The outer arm of a 60 kg manipulator carries a lifting slide at its end and houses the lift's air cylinder. Distances run from the elbow's axis; heights are from the cylinder's axis.

- Elbow: an upright tube of 114.3 mm surrounds a shaft that widens from 56 mm at the bottom to 66 mm at the top. From 28.5 mm outward the tube has a notch, 152.8 mm high, for the arm's end.
- Nose: two plates, 101.6 mm apart, begin at 1125 mm and carry the slide at 1350 mm.
- Cylinder: 94 mm square, from 702 to 1150 mm. Its length varies from 0.8 mm under to 3.3 mm over.
- The cylinder's two end plates stand 61 mm below its axis. Each has two M8 threads, 20 mm either side of centre, at 694.1 and 1157.9 mm.
- An air connection, 21 mm across, leaves downward at 1128.5 mm.
- The rope must be open to inspection between 505 and 625 mm.
- A cover under the arm closes the inspection opening. Its four M5 screws stand at 471 and 659 mm, 20 mm either side of centre.
- A guard over the nose is held by two M5 rivet nuts in the arm's top, at 1196 mm, 30 mm either side of centre.
- Four clips hold an air hose on the arm's left side, seen from the elbow. Their M3 screws stand at 92, 437, 772 and 1100 mm, and 37, 36, 37 and 24 mm below the cylinder's axis.
- Load: 1.9 kNm of bending at the elbow and 290 Nm of twist.
- Quantity: 6 a year.

The arm must resist bending and twist and still leave room for a 94 mm cylinder. A closed box tube does both. At 101.6 × 152.4 × 3 mm it is 95.6 mm wide inside and bends to 1.9 kNm / 63.5 cm³ = 30 MPa. The tube has to be checked with a gauge, because only 1.6 mm is spare.

It is sawn from S355 tube, 1186.5 mm long. The near end starts 28.5 mm from the elbow's axis, and a round cut in the top wall clears the wider part of the shaft.

The rear plate's screws pass through round 9 mm holes, which fix the cylinder's position. The front screws stand in 14 × 9 mm slots. They accept a cylinder from 1.5 mm short to 4.5 mm long, more than its tolerance.

Three separate 50 mm inspection holes leave bridges of 10 mm between them, where one long window would leave none. A 25 mm hole passes the air connection.

The model, in CadQuery:

```python
"""Second arm.

x = 0 is the elbow's axis; z = 0 is the tube's middle, 12.2 above the cylinder's axis.
BOX_Z and the heights in ARM_CLIPS are counted from the floor.
"""

import cadquery as cq

T16 = 15.88
CLEAR = {5: 5.5, 6: 6.6, 8: 9, 10: 11}  # clearance holes, ISO 273
RIVET_HOLE = 7
BOX_W, BOX_H, BOX_WALL, BOX_R = 101.6, 152.4, 3, 6  # the tube is picked with a 95 plug gauge
BOX_Z, BOX_START, BOX_END = 1811, 28.5, 1215  # underside and both ends; the near one sits in a notch of the elbow's upright tube
WINDOW_X = 565
WINDOW = 50
WINDOW_PITCH = 60
WINDOW_SCREW = (94, 20)
GUARD_SCREWS = [(1196, -30), (1196, 30)]
LIFT_BODY = 448
LIFT_CAP = 43
LIFT_REAR = 1150
LIFT_FRONT, LIFT_PORT = LIFT_REAR - LIFT_BODY, LIFT_REAR - LIFT_CAP / 2
MOUNT_SCREW = 20
MOUNT_SLOT, MOUNT_SLOT_AHEAD = 14, 1.5  # the front plate's screws stand in slots, which take up the cylinder's length tolerance
CLIP_HX = 13
ARM_CLIPS = [(92, 1851), (437, 1852), (772, 1851), (1100, 1864)]


def box_tube(width, height, wall, radius, plane, length):
    inside = (
        cq.Workplane(plane)
        .rect(width - 2 * wall, height - 2 * wall)
        .extrude(length)
        .edges("|X")
        .fillet(radius - wall)
    )
    return cq.Workplane(plane).rect(width, height).extrude(length).edges("|X").fillet(radius).cut(inside)


MOUNT_X = (LIFT_FRONT - T16 / 2, LIFT_REAR + T16 / 2)
MOUNT_POINTS = [(x, side * MOUNT_SCREW) for x in MOUNT_X for side in (-1, 1)]
MOUNT_SLOTS = [(x - MOUNT_SLOT_AHEAD, y) for x, y in MOUNT_POINTS[:2]]
PORT_HOLE, BOX_NOTCH = 25, 12
CLIP_POINTS = [(x, z - CLIP_HX - BOX_Z - BOX_H / 2) for x, z in ARM_CLIPS]

arm = box_tube(BOX_W, BOX_H, BOX_WALL, BOX_R, cq.Plane.named("YZ", (BOX_START, 0, 0)), BOX_END - BOX_START)

# bottom wall: the cylinder's mount and port
arm = (
    arm.copyWorkplane(cq.Workplane("XY", origin=(0, 0, -BOX_H / 2)))
    .pushPoints(MOUNT_POINTS[2:])
    .circle(CLEAR[8] / 2)
    .cutBlind(BOX_WALL)
    .pushPoints(MOUNT_SLOTS)
    .slot2D(MOUNT_SLOT, CLEAR[8])
    .cutBlind(BOX_WALL)
    .pushPoints([(LIFT_PORT, 0)])
    .circle(PORT_HOLE / 2)
    .cutBlind(BOX_WALL)
)

# bottom wall: the windows and their screws
arm = (
    arm.copyWorkplane(cq.Workplane("XY", origin=(WINDOW_X, 0, -BOX_H / 2)))
    .rarray(2 * WINDOW_SCREW[0], 2 * WINDOW_SCREW[1], 2, 2)
    .circle(5 / 2)
    .cutBlind(BOX_WALL)
    .rarray(WINDOW_PITCH, 1, 3, 1)
    .circle(WINDOW / 2)
    .cutBlind(BOX_WALL)
)

# top wall
arm = (
    arm.copyWorkplane(cq.Workplane("XY", origin=(0, 0, BOX_H / 2)))
    .pushPoints([(BOX_NOTCH, 0)])  # the top wall clears the elbow shaft
    .circle(WINDOW / 2)
    .cutBlind(-BOX_WALL)
    .pushPoints(GUARD_SCREWS)
    .circle(RIVET_HOLE / 2)
    .cutBlind(-BOX_WALL)
)

# side wall: the clips
arm = (
    arm.copyWorkplane(cq.Workplane("XZ", origin=(0, BOX_W / 2, 0)))
    .pushPoints(CLIP_POINTS)
    .circle(3 / 2)
    .cutBlind(BOX_WALL)
)

result = arm
```
